Two of these position a pneumatic swivel unit on its machine bracket, so we need 3,000 a year. Take the joint face between unit and bracket as zero. The unit's aluminium housing has an 8 H7 seat 3 mm deep, with a 0.3 mm chamfer at its mouth. The bracket has an 8 H7 seat at least 2 mm deep. An M5 screw runs through the middle of both, in a 5.5 mm hole.

The part must stay in the housing when the unit is taken off, and the bracket must slide on and off by hand. Allow for 300 N sideways on each. The workshop is dry, but the part may lie bare for months in storage.

One end has to grip and the other has to slide, both in 8 H7 holes, so the sleeve gets two diameters. The foot is 8.03 mm for a press fit. The nose is 7.985 mm, which slides into the bracket. The foot is 2.7 mm long, so its tight part ends where the housing's chamfer begins and nothing oversize reaches the bracket.

At 4.5 mm overall, 1.5 mm stands out of the housing and stays clear of the bottom of the bracket's seat. The 5.5 mm bore continues the screw hole and leaves a wall of about 1.2 mm. With roughly 1.2 mm of nose bearing on the seat, 300 N gives 300 / (8 × 1.2) = 31 MPa, which is light.

I turn it from stainless 303 bar, which cuts freely and needs no plating that would upset the fits. Both outer ends have 0.3 mm chamfers to start them straight.

The part in build123d (millimetres):

```python
"""Locating sleeve. Its foot is pressed into the housing, and its nose locates the unit on the host.

z = 0 is the foot's end, on the floor of the housing's seat, and the nose points to +Z. The joint face is at z = 3.
"""

from build123d import *

LEAD_IN = 0.3
PRESS = 0.03
MOUNT_HOLE_D = 5.5
LOCATOR_D = 8
LOCATOR_L = 4.5
LOCATOR_PRESS_L = 2.7
LOCATOR_NOSE_D = LOCATOR_D - 0.015  # 8 g7, which slides into the host's 8 H7 seats
UP = (Align.CENTER, Align.CENTER, Align.MIN)

with BuildPart() as sleeve:
    Cylinder(LOCATOR_NOSE_D / 2, LOCATOR_L, align=UP)
    Cylinder((LOCATOR_D + PRESS) / 2, LOCATOR_PRESS_L, align=UP)
    ends = sleeve.edges().filter_by(GeomType.CIRCLE).sort_by(Axis.Z)
    chamfer([ends[0], ends[-1]], LEAD_IN)
    Hole(MOUNT_HOLE_D / 2)

result = sleeve.part
```
